- Carries one end of a boom's upper root pin, and serves as a crane lifting point. Datum: the pin's axis; x forward, z up.
- Pin: 16 mm, clamped through the plate by its head and nut, with a 152 mm grip over two plates whose inner faces are 126.6 mm apart.
- Mounting face: a vertical plate at x = -40, whose top edge is at z = 38. M6 screws come through it at z = -12, 8 and 28, and 5 mm dowels stand out 10 mm at z = -2 and 18.
- Sling or shackle: needs an opening of 35 x 45 mm above the pin.
- Loads: 2.5 kN from the pin, forward and up; 1.05 kN from the sling.
- Concrete splashes. 80 a year.

The pin's grip fixes the thickness: (152 - 126.6) / 2 = 12.7 mm. That also suits M6 threads and 5 mm dowels in the edge.

Plate of 6061-T6 is laser cut to outline with the lifting eye inside it, 38 to 44 mm wide and 48 mm high. The strap above the eye is 14 mm deep. Square edges would cut a textile sling under load, so a 6 mm radius is milled round eye and outline, on both faces; only the foot's two long edges stay square, to keep its seat full width. It takes the strap's section modulus from 415 to 268 mm³. Taken as simply supported over 44 mm, the strap sees 11.6 N m / 268 mm³ = 43 MPa from the sling. Round the pin, the faces stay flat to 18 mm from its axis, clear of head and nut.

The laser's edge isn't square enough to place a pivot, so the foot is milled. The lower dowel has a round seat that locates. The upper one has a slot in line with it that only sets the angle, so the spacing of the dowels needn't be exact. The 16 mm bore is reamed in a jig that holds the plate by foot and dowel seats. Three M6 threads, 14 mm deep, take the pull.

The part in build123d (millimetres):

```python
"""Cheek."""

from build123d import *

T13 = 12.7
COARSE = {3: 0.5, 4: 0.7, 5: 0.8, 6: 1, 8: 1.25, 10: 1.5, 12: 1.75, 14: 2, 16: 2}  # ISO 261 pitches
LEAD_IN = 0.5
DOWEL, DOWEL_L = 5, 20  # ISO 2338, two in each plate that carries a pivot or a guide
DOWEL_SLOT = (DOWEL + 1, DOWEL + 0.02, DOWEL_L / 2 + 1)  # the second dowel's seat: length, width, depth
PIVOT_X = 290
PIN_D = 16
CARRIAGE_X = 250
CHEEK_SCREWS = (-12, 8, 28)
CHEEK_DOWELS = (-2, 18)
X = Vector(1, 0, 0)
Y = Vector(0, 1, 0)
DOWN = (Align.CENTER, Align.CENTER, Align.MAX)


def aim(spot, way):
    """A place at spot whose z points that way."""
    return Location(Plane(spot, z_dir=way))


def holes(d, depth, way, *spots):
    """Holes in a face that looks that way."""
    with Locations(*[aim(s, way) for s in spots]):
        Cylinder(d / 2, depth, align=DOWN, mode=Mode.SUBTRACT)


def tapped(size, depth, way, *spots):
    """Blind threads, drilled three pitches deeper."""
    holes(size, depth, way, *spots)
    holes(size - COARSE[size], depth + 3 * COARSE[size], way, *spots)


def led_in(d, depth, way, *spots):
    """Seats with a chamfer at the mouth."""
    holes(d, depth, way, *spots)
    with Locations(*[aim(s, way) for s in spots]):
        Cone(d / 2, d / 2 + LEAD_IN, LEAD_IN, align=DOWN, mode=Mode.SUBTRACT)


def dowelled(way, seat, slot):
    """Blind seats for a pair of dowels. The round one, drilled 0.5 deeper than it is reamed, locates; a slot in line with it only clocks."""
    holes(DOWEL, DOWEL_L / 2 + 1.5, way, seat)
    holes(DOWEL - 0.2, DOWEL_L / 2 + 2, way, seat)
    length, width, depth = DOWEL_SLOT
    with BuildSketch(Plane(slot, x_dir=Vector(slot) - Vector(seat), z_dir=way)) as sketch:
        SlotOverall(length, width)
    extrude(sketch.sketch, -depth, mode=Mode.SUBTRACT)


def outline(corners, r=0, plane=Plane.XY):
    """A polygon with corners rounded by r, or by a corner's third number."""
    with BuildSketch(plane) as sketch:
        with BuildLine():
            Polyline(*[c[:2] for c in corners], close=True)
        make_face()
        for c in corners:
            if radius := c[2] if len(c) > 2 else r:
                fillet(sketch.vertices().sort_by_distance((*c[:2], 0))[0], radius)
    return sketch.sketch


foot = CARRIAGE_X - PIVOT_X
with BuildPart() as cheek:
    extrude(outline([(foot, -24), (36, -24, 24), (50, 40, 40), (50, 86, 24), (-22, 86, 14), (-22, 38, 4), (foot, 38)], plane=Plane.XZ), T13 / 2, both=True)
    extrude(outline([(-8, 24), (30, 24), (36, 72), (-8, 72)], 12, Plane.XZ), T13 / 2, both=True, mode=Mode.SUBTRACT)  # lifting eye, for one leg of a crane's sling
    fillet([e for e in cheek.edges() if abs(e.center().Y) > 1 and e.center().X > foot + 1], 6)  # round eye and outline, except along the foot, so that no edge cuts a textile sling
    led_in(PIN_D, T13, -Y, (0, -T13 / 2, 0))
    tapped(6, 14, -X, *[(foot, 0, z) for z in CHEEK_SCREWS])
    dowelled(-X, *[(foot, 0, z) for z in CHEEK_DOWELS])

result = cheek.part
```
